- Joins the frame of a prosthetic knee to the connector head below it. Heights are from the frame's flat underside.
- Frame: a central 14 mm bore, 11 mm deep. Four M5 screws come down at ±8.5 mm (fore and aft) and ±9 mm (sideways) and reach 9 mm below the face. The face ends 13 mm ahead of centre.
- Connector head: a square shank, 14.03 mm across and 11 mm long, its corners turned to 16.6 mm diameter. It enters from below: it starts at a plane 19 mm under the face and rises 11 mm from there. An M8 × 30 screw from above draws it in and must fill at least 14 mm of its thread.
- The shin clamp tilts 7 degrees on a sphere of 25 mm radius, centred 3 mm above the face.
- Each step brings 1,500 N and 150 N m, tipping forward. Often wet.
- 400 a year.

The clamp fixes the outside: a sphere of 25 mm radius, cut off at the frame's face and flattened 19 mm below it. That is lathe work. Aluminium 7075-T6 keeps it light, and anodising protects it in the wet.

A spigot of 13.97 mm, 7 mm tall, centres the dome in the frame. The M8 screw's head rests on it, which leaves 15 mm of thread in the connector head.

Tipping about the frame's front edge loads each rear M5 screw with about 150,000 × 21.5 / (2 × (21.5² + 4.5²)) = 3.3 kN. An A4-80 screw yields at 8.5 kN.

The milled socket is 14.00 mm square, so the shank is drawn in tight by 0.03 mm. Its corners have a 2.5 mm radius, which leaves 1 mm to the M5 threads; sharp corners would just reach them. A cross hole from the rear takes an M5 set screw that bears on the shank.

The model, in FreeCAD:

```python
"""Lower dome, a piece of its own, bolted under the frame's base; its socket is milled from below. The frame's underside is at z = 30, and +x is forward."""

import math
import FreeCAD as App
import Part
from FreeCAD import Vector

PITCH = {2: 0.4, 2.5: 0.45, 3: 0.5, 4: 0.7, 5: 0.8, 6: 1, 8: 1.25}
CLEAR = {2: 2.4, 2.5: 2.9, 3: 3.4, 5: 5.5, 8: 8.4}
TAP_PAST, DRILL_PAST = 2, 4  # pitches that tap and drill go past a screw's tip
LEAD = 0.4  # lead-in of bores and shaft ends
POINT = math.tan(math.radians(31))  # slope of a drill's point
RUN = 0.03
PYRAMID_H = 11
SHANK_W, SHANK_L, SOCKET_R, PYRAMID_BOLT = 14, 11, 2.5, 8  # the square shank is drawn tight into its socket
DOME_R, DOME_FLAT = 25, 22  # the flat of a dome, from its centre
LOW_DOME_Z = PYRAMID_H + DOME_FLAT
SPIGOT_D, SPIGOT_H = 14, 7
DOME_BOLTS, DOME_BOLT_L = (17, 18), 20  # pitch in x and y of four M5
LOCK_Z = 20.5
BASE_Z = 30
BASE_TOP = 41


def tap_depths(m, grip):
    """Depth of thread and of tap drill for a screw that goes in by grip."""
    return grip + TAP_PAST * PITCH[m], grip + DRILL_PAST * PITCH[m]


def tapped(m, grip):
    """A blind tapped hole below z = 0."""
    thread, depth = tap_depths(m, grip)
    core = (m - PITCH[m]) / 2
    point = core * POINT
    return Part.makeCylinder(m / 2, thread, Vector(0, 0, -thread)).multiFuse([
        Part.makeCylinder(core, depth, Vector(0, 0, -depth)),
        Part.makeCone(0, core, point, Vector(0, 0, -depth - point)),
    ]).removeSplitter()


def rounded(width, height, radius, start, end):
    """A round-cornered block between two heights."""
    block = Part.makeBox(width, height, end - start, Vector(-width / 2, -height / 2, start))
    return block.makeFillet(radius, [e for e in block.Edges if e.BoundBox.ZLength > (end - start) / 2])


low, high = (math.degrees(math.asin((z - LOW_DOME_Z) / DOME_R)) for z in (PYRAMID_H, BASE_Z))
spigot = (SPIGOT_D - RUN) / 2
dome = Part.makeSphere(DOME_R, Vector(0, 0, LOW_DOME_Z), Vector(0, 0, 1), low, high, 360)
dome = dome.multiFuse([
    Part.makeCylinder(spigot, SPIGOT_H - LEAD, Vector(0, 0, BASE_Z)),
    Part.makeCone(spigot, spigot - LEAD, LEAD, Vector(0, 0, BASE_Z + SPIGOT_H - LEAD)),
]).removeSplitter()

dome = dome.cut(rounded(SHANK_W, SHANK_W, SOCKET_R, 0, PYRAMID_H + SHANK_L))
dome = dome.cut(Part.makeCylinder(CLEAR[PYRAMID_BOLT] / 2, BASE_TOP))
hole = tapped(5, DOME_BOLT_L - (BASE_TOP - BASE_Z))
for x in (-DOME_BOLTS[0] / 2, DOME_BOLTS[0] / 2):
    for y in (-DOME_BOLTS[1] / 2, DOME_BOLTS[1] / 2):
        dome = dome.cut(hole.translated(Vector(x, y, BASE_Z)))
dome = dome.cut(Part.makeCylinder(2.5, DOME_R, Vector(0, 0, LOCK_Z), Vector(-1, 0, 0)))

result = dome.removeSplitter()
Part.show(result)
```
